Standing on the toe, a heavy wearer drives the ankle onto its hard stop with 5.9 kN. Your piece takes that on the shank's side and ties its two frame plates together.

From the ankle axis, ahead / up, in mm:
- Plates 36 apart. Holes in each: for M4 at 24.5/38 and 33.5/28, for 3 mm dowels at 24.5/28 and 33.5/38.
- The foot's striking face is level at 21, from 24 to 43 ahead. Between it and you goes a polyurethane pad of 33 × 19 × 3, centred at 33.5; it must not creep away, and its upper face belongs at 24.
- The motor comes to 17 ahead.
- A front cover seats at 40 ahead, with two M3 screws 9 to either side, 36 up.
- A battery shelf seats at 43 up, with a spring leaf of 0.5 mm in between: M2.5 screw at 35.7 ahead, two 2 mm pegs at 30.5, 3.8 to either side.

500 a year.

5.9 kN across 36 mm bend a solid bar of 20 × 19 mm with only about 24 MPa, so strength is no trouble; what matters is that it can't shift. Each end passes 2.95 kN to its plate. Two hardened 3 mm dowels take that in shear, the front one with about 320 MPa, and the M4 screws only clamp.

The block fills the space from 20 to 40 ahead and 22 to 43 up, 3 mm clear of the motor. The pad sits in a pocket 2 mm deep, with 0.1 mm of play all round: its upper face lies at 24 as asked, 1 mm stands out to meet the foot, and the walls stop it from spreading. The pocket opens downward, so the pad is glued in. As the pad reaches to 43 ahead, beyond the front face, a lip at the bottom runs out to 44.5 and closes the pocket there.

It is milled from aluminium 7075 standing on end: first the outline with one end face and its holes, then, turned over onto that face and located by the outline, the other end. So both end faces and their dowel holes come out square. The pad's pocket is milled from below in a third clamping. The cover and shelf holes are then drilled in a jig.

The part in FreeCAD (millimetres):

```python
"""Stop block. Ties the frames together, holds the stop's pad in a pocket and carries shelf and stop cover."""

import math

import FreeCAD as App
import Part
from FreeCAD import Vector

PITCH = {2.5: 0.45, 3: 0.5, 4: 0.7, 5: 0.8, 6: 1}
PRESS = 0.02
HORN_REAR = 24
BRIDGE_FRONT = 43
STOP_Y = (HORN_REAR + BRIDGE_FRONT) / 2
PAD_SIZE, PAD_POCKET, PAD_CORNER, PAD_PLAY = (33, 19, 3), 2, 3.2, 0.1  # polyurethane of 95 Shore A, walled in for two thirds of its height
FRAME_IN = 18
BLOCK_REAR = 20
BLOCK_FRONT = 40
BLOCK_BOTTOM = 22
BLOCK_TOP = 43
LIP_FRONT, LIP_TOP, LIP_ROOT = 44.5, 25, 28
BLOCK_SCREWS, BLOCK_DOWELS = [(24.5, 38), (33.5, 28)], [(24.5, 28), (33.5, 38)]
CHIN_SCREWS = [(-9, 36), (9, 36)]
SHELF_SCREW = 35.7
SHELF_PEGS, PEG_D = [(-3.8, 30.5), (3.8, 30.5)], 2
RIGHT = Vector(1, 0, 0)
LEFT = Vector(-1, 0, 0)
FORWARD = Vector(0, 1, 0)
UP = Vector(0, 0, 1)
FACING = {1: RIGHT, -1: LEFT}


def drilled(shape, d, depth, place, facing):
    return shape.cut(Part.makeCylinder(d / 2, depth, place, facing * -1))


def tapped(shape, d, depth, place, facing):
    shape = drilled(shape, d, depth, place, facing)
    return drilled(shape, d - PITCH[d], depth + 2 * PITCH[d], place, facing)


def rounded(corners):
    """A face from (y, z, radius) corners."""
    points = [Vector(-FRAME_IN, y, z) for y, z, radius in corners]
    arcs = []
    for i, point in enumerate(points):
        radius = corners[i][2]
        back = (points[i - 1] - point).normalize()
        ahead = (points[(i + 1) % len(points)] - point).normalize()
        half = back.getAngle(ahead) / 2
        reach = radius / math.tan(half)
        middle = point + (back + ahead).normalize() * (radius / math.sin(half) - radius)
        arcs.append((point + back * reach, middle, point + ahead * reach))
    edges = []
    for i, arc in enumerate(arcs):
        edges.append(Part.Arc(*arc).toShape())
        edges.append(Part.LineSegment(arc[2], arcs[(i + 1) % len(arcs)][0]).toShape())
    return Part.Face(Part.Wire(edges))


side_view = rounded([(BLOCK_REAR, BLOCK_BOTTOM, 1), (LIP_FRONT, BLOCK_BOTTOM, 0.5), (LIP_FRONT, LIP_TOP, 1), (BLOCK_FRONT, LIP_ROOT, 5.2), (BLOCK_FRONT, BLOCK_TOP, 1), (BLOCK_REAR, BLOCK_TOP, 1)])
part = side_view.extrude(Vector(2 * FRAME_IN, 0, 0))

length, width = PAD_SIZE[0] + 2 * PAD_PLAY, PAD_SIZE[1] + 2 * PAD_PLAY
pocket = Part.makeBox(length, width, PAD_POCKET, Vector(-length / 2, STOP_Y - width / 2, BLOCK_BOTTOM))
pocket = pocket.makeFillet(PAD_CORNER + PAD_PLAY, [e for e in pocket.Edges if e.BoundBox.ZLength > PAD_POCKET / 2])
part = part.cut(pocket)

for side, facing in FACING.items():
    for place in BLOCK_SCREWS:
        part = tapped(part, 4, 8, Vector(side * FRAME_IN, *place), facing)
    for place in BLOCK_DOWELS:
        part = drilled(part, 3 - PRESS, 5, Vector(side * FRAME_IN, *place), facing)
for x, z in CHIN_SCREWS:
    part = tapped(part, 3, 6, Vector(x, BLOCK_FRONT, z), FORWARD)
part = tapped(part, 2.5, 6, Vector(0, SHELF_SCREW, BLOCK_TOP), UP)
for peg in SHELF_PEGS:
    part = drilled(part, PEG_D + 0.2, 2.5, Vector(*peg, BLOCK_TOP), UP)

result = part
Part.show(result)
```
